Design the positive battery contact for a small digital instrument, 2,000 a year. A CR2450 cell, 24.5 mm in diameter, stands on edge in front of a circuit board and parallel to it. Its positive can occupies the space from 2.2 to 6.3 mm off the board. The cell is pushed in upwards and stops with its centre 7.95 mm below and 8.75 mm to the left of a 1.3 mm solder hole in the 1 mm board. Touch the can on its rim, at the top: the negative cap faces the board and must stay clear. Above the rim there is 0.9 mm of free height under the case. A moving slide passes 1.2 mm behind the board; the scale on it, which begins 0.95 mm below the hole's centre and runs down from there, passes only 0.4 mm behind. The push on the cell should stay under 2 N, since only a snap-in tray holds it.

Only the top of the rim is free, and the solder hole lies off to one side, so the contact stands beside the cell and reaches back over it. It is cut from 0.2 mm phosphor bronze, bent and nickel plated.

A foot 3.5 mm wide lies on the board. One right-angle bend turns it into an upright, placed where the round cell has fallen away by 2.2 mm. From the upright's side an 8 mm arm runs over the rim. The arm lies 2.6 to 5.6 mm off the board, within the can's width.

Its underside is drawn 0.25 mm lower than the top of the cell and springs 6° further when free, so the cell lifts it by up to 1 mm on arrival. Taken as a 7 mm cantilever, 3 mm wide, that gives at most 1.9 N, just inside the 2 N; the strip works near its limit there, so the force is to be tested. A 0.8 mm leg passes through the board and shows 0.3 mm behind it.

That leg alone is too weak to keep the contact from turning. The cell's push acts 8.75 mm to its side, and 1.9 N there would bend the leg's neck with 17 N mm, or about 780 MPa, more than the strip bears. So the flat of the foot, 3.5 mm wide and 2.9 mm high, is soldered to the board as well, and the solder under it takes the twist at about 2 MPa. The board's designer is asked for a copper pad there, 4.5 mm wide and 2.9 mm high, which shows 0.5 mm at each side of the foot for the soldering iron.

The part in CadQuery (millimetres):

```python
"""Plus contact. A foot on the board, and an upright with an arm that lies on the cell's rim.

The board's face is z = 0, with z off the board and y up. The solder hole's centre is at x 1.75, y -4.05.
"""

import cadquery as cq

STRIP = 0.2
PLUS_W = 3.5
PLUS_FOOT = 3.5
PLUS_ARM = 8
PLUS_RIM = (2.6, 5.6)
LEG_W = 0.8
LEG_L = 1.3

# Bend radii on the two faces of the strip
BEND_IN = 3 * STRIP
BEND_OUT = 4 * STRIP


def solder_leg():
    """From the end of a contact's foot down through the board."""
    return (
        cq.Workplane("YZ", origin=(PLUS_W / 2, -PLUS_FOOT, 0))
        .moveTo(-BEND_OUT, -LEG_L)
        .lineTo(-BEND_OUT, -BEND_IN)
        .tangentArcPoint((0, STRIP), relative=False)
        .lineTo(1, STRIP)
        .lineTo(1, 0)
        .lineTo(0, 0)
        .tangentArcPoint((-BEND_IN, -BEND_IN), relative=False)
        .lineTo(-BEND_IN, -LEG_L)
        .close()
        .extrude(LEG_W / 2, both=True)
    )


# Foot and upright; the flat of the foot is soldered to a pad on the board, as the leg alone is too weak
contact = (
    cq.Workplane("YZ")
    .moveTo(-PLUS_FOOT, 0)
    .lineTo(-BEND_IN, 0)
    .tangentArcPoint((STRIP, BEND_OUT), relative=False)
    .lineTo(STRIP, PLUS_RIM[1])
    .lineTo(0, PLUS_RIM[1])
    .lineTo(0, BEND_OUT)
    .tangentArcPoint((-BEND_IN, STRIP), relative=False)
    .lineTo(-PLUS_FOOT, STRIP)
    .close()
    .extrude(PLUS_W)
)

arm = cq.Workplane("XY", origin=(-PLUS_ARM, 0, PLUS_RIM[0])).box(
    PLUS_ARM + 1, STRIP, PLUS_RIM[1] - PLUS_RIM[0], centered=False
)

result = contact.union(solder_leg()).union(arm)
```
